- Fifty a year, for a gripper used in a dry hall and wiped damp.
- The part joins a gripper's column, housing and electronics case, and closes the case from above. z = 0 is its underside, on the tool axis.
- Case: an octagonal rim, 70 mm across flats, seals against z = 0. Four M3 screws pass up at radius 33.5, at 45° and so on, into the housing, which sits at z = 6.
- Column: a 38 mm base sits at z = 6, held by M3 screws at radius 15.5, four at 45° and so on. A fifth at −90° holds a cable duct.
- Motor: 20 mm square, turned 22.5°, hangs through from z = 6.
- Supply cable, 3.6 mm, at radius 26.75, −90°. Its plug needs a way 9.6 × 5.2 mm. The duct's 10.3 mm foot ends at z = 8.5 and squeezes a foam seal, 4 mm thick when free, by 30%. A 4.4 mm heel runs inward from it at that height.
- Three thin sensor wires pass at radius 23.5, +90°, in a grommet for a 5.5 mm hole.
- Load: 50 N sideways on the housing, 36 mm below the column's seat.

One side of this part has to seal and the other is all bosses. That suits an ABS print laid with the sealing face on the bed, where it comes out flat.

The deck is 2.4 mm thick. A 38 mm boss, 6 mm high, carries the column, and four 8 mm bosses carry the housing. Ribs 3 mm wide join them, because the 50 N push has to cross from the outer screws to the inner ones. It pulls up to 50 × 36 / 31 = 58 N on an inner screw, so those go into metal inserts, to be proved by a pull test.

The motor passes through a 21.2 mm square hole. Turned with the motor, it leaves about 1.7 mm of plastic beside each insert.

The gland is a 14 mm tube with a 10.6 mm bore. Its seat at z = 5.7 leaves the foam 2.8 mm, the asked squeeze. A slot in the tube lets the duct's heel out, and the plug's way flares underneath.

The part in CadQuery (millimetres):

```python
"""Bridge. The deck under the column's base. It carries the housing and is the case's lid."""

import math
import cadquery as cq


def way(angle):
    return cq.Vector(math.cos(math.radians(angle)), math.sin(math.radians(angle)))


FINGERS = 8
SECTOR = 360 / FINGERS
FACETS = [SECTOR / 2 + SECTOR * k for k in range(FINGERS)]
DIAGONALS = [45, 135, 225, 315]
M3_CLEAR = 3.4
INSERT_D, INSERT_L = 4, 4
HOUSING_R = 76.5 / 2
WALL = 3
INSIDE_R = HOUSING_R - WALL
SHELF_R = 33.5
RING_TOP = 42
FLOOR_T = 6
SQUEEZED = 0.7  # what is left of a foam seal's thickness
CASE_R = INSIDE_R - 0.25
SHAFT_W = 21.2
BOARD_T = 1.6
BOARD_GAP = 7
HV_BOARD_Z = FLOOR_T + BOARD_GAP
CONTROL_BOARD_Z = HV_BOARD_Z + BOARD_T + BOARD_GAP
SUPPLY_SOCKET = (0, -26.75)
DECK_Z = CONTROL_BOARD_Z + BOARD_T + BOARD_GAP
DECK_T, BOSS_D, BOSS_H, RIB_W = 2.4, 8, 6, 3
GLAND_D, GLAND_BORE, GLAND_WAY, GLAND_SEAL_T = 14, 10.6, (9.6, 5.2), 4  # the supply lead's small plug passes through
GROMMET_Y = 23.5
GROMMET_HOLE = 5.5
COLUMN_Z = DECK_Z + BOSS_H
BASE_R, BASE_T, BASE_SCREW_R = 19, 2.5, 15.5
LEG_Y = SUPPLY_SOCKET[1]
BAR_FOOT = COLUMN_Z + BASE_T
HEEL_W = 4.4
BAR_PLAY = 0.3
BASE_SPOTS, SHELF_SPOTS = ([way(angle) * radius for angle in DIAGONALS] for radius in (BASE_SCREW_R, SHELF_R))
HEEL_SPOT = cq.Vector(0, -BASE_SCREW_R)

part = (
    cq.Workplane("XY")
    .polygon(FINGERS, 2 * CASE_R / math.cos(math.radians(SECTOR / 2)))
    .extrude(DECK_T)
    .faces(">Z")
    .edges()
    .chamfer(0.6)
    .copyWorkplane(cq.Workplane("XY"))
    .circle(BASE_R)
    .extrude(BOSS_H)
    .pushPoints(SHELF_SPOTS)
    .circle(BOSS_D / 2)
    .extrude(BOSS_H)
    .polarArray(SHELF_R / 2, DIAGONALS[0], 360, 4)
    .box(SHELF_R, RIB_W, BOSS_H - 0.6, centered=(True, True, False))
)

shaft = (
    cq.Workplane("XY")
    .rect(SHAFT_W, SHAFT_W)
    .extrude(BOSS_H)
    .edges("|Z")
    .fillet(2)
    .rotate((0, 0, 0), (0, 0, 1), FACETS[0])
)
part = (
    part.cut(shaft)
    .copyWorkplane(cq.Workplane("XY", origin=(0, 0, BOSS_H)))
    .pushPoints([*BASE_SPOTS, HEEL_SPOT])
    .cboreHole(M3_CLEAR, INSERT_D, INSERT_L)
    .pushPoints(SHELF_SPOTS)
    .hole(M3_CLEAR)
    .pushPoints([(0, GROMMET_Y)])
    .hole(GROMMET_HOLE)
)

# Gland: the bar's foot squeezes a foam ring round the supply lead
gland = cq.Workplane("XY", origin=(*SUPPLY_SOCKET, 0)).circle(GLAND_D / 2).extrude(RING_TOP - DECK_Z)
bore = (
    cq.Workplane("XY", origin=(*SUPPLY_SOCKET, BAR_FOOT - SQUEEZED * GLAND_SEAL_T - DECK_Z))
    .circle(GLAND_BORE / 2)
    .extrude(RING_TOP)
)
heel = cq.Workplane("XY", origin=(0, LEG_Y, BAR_FOOT - BAR_PLAY - DECK_Z)).box(
    HEEL_W + 2 * BAR_PLAY, GLAND_D, GLAND_D, centered=(True, False, False)
)
plug_way = (
    cq.Workplane("XY", origin=(*SUPPLY_SOCKET, 0))
    .placeSketch(cq.Sketch().rect(*GLAND_WAY).vertices().fillet(1))
    .extrude(BOSS_H)
)
plug_mouth = (
    cq.Workplane("XY", origin=(*SUPPLY_SOCKET, 0))
    .placeSketch(cq.Sketch().rect(GLAND_WAY[0] + 2, GLAND_WAY[1] + 2).vertices().fillet(2))
    .extrude(DECK_T, taper=25)
)

part = (
    part.union(gland)
    .cut(bore)
    .faces(">Z")
    .edges(cq.selectors.RadiusNthSelector(0))
    .chamfer(0.5)
    .cut(heel)
    .cut(plug_way)
    .cut(plug_mouth)
)

result = part
```
